We need the upright of a floor stand for a welding arm, 1,000 a year. It joins a 15 mm foot plate to a 20 mm top plate, whose facing sides are 565 mm apart. Take the upright's vertical centreline as datum.

Both plates have a 220 mm hole on that line, which should stay open. Floor anchors stand at x ±235, y ±215 mm. Under the top plate there are M16 nuts at x 145, y ±200 and a bolt head at x −235, y 0, all needing a straight socket. Keep within 340 mm square.

The arm and its gear put about 2.3 kN of weight on top, and a tipping moment of 2,000 Nm in any direction. Under that moment the top may tilt by 0.1 mrad at most, because the tool works about 1.5 m away. Dry, dusty hall.

Tilt decides this piece, not strength. A square tube of 300 × 300 × 6 mm has a second moment of area of about 1.0 × 10⁸ mm⁴. At 2,000 Nm its top tilts by 2 × 10⁶ × 565 / (210,000 × 10⁸) = 0.054 mrad, or 0.08 mm at the tool. A 150 mm tube of the same wall would tilt more than eight times as far. The bending stress is only about 4 MPa, at a corner when the moment acts across the diagonal, so plain S235 is enough.

The tube is stock section, sawn square to 565 mm and welded to both plates, so it needs no tooling. Its sides lie 150 mm from the centreline. That leaves 50 mm to the axes of the rear nuts and 85 mm to that of the front bolt, enough for a socket. The 288 mm inside leaves the 220 mm holes clear. The outer corners have a 15 mm radius.

The part in build123d (millimetres):

```python
"""Column."""

from functools import cache
from build123d import *

PEDESTAL, PLATE, FOOT_PLATE = 600, 20, 15  # height and foot plate
COLUMN = 300
COLUMN_WALL = 6
COLUMN_CORNER = 15


@cache
def make_column():
    with BuildPart() as part:
        with BuildSketch():
            RectangleRounded(COLUMN, COLUMN, COLUMN_CORNER)
            RectangleRounded(COLUMN - 2 * COLUMN_WALL, COLUMN - 2 * COLUMN_WALL, COLUMN_CORNER - COLUMN_WALL, mode=Mode.SUBTRACT)
        extrude(amount=PEDESTAL - PLATE - FOOT_PLATE)
    return part.part


result = make_column()
```
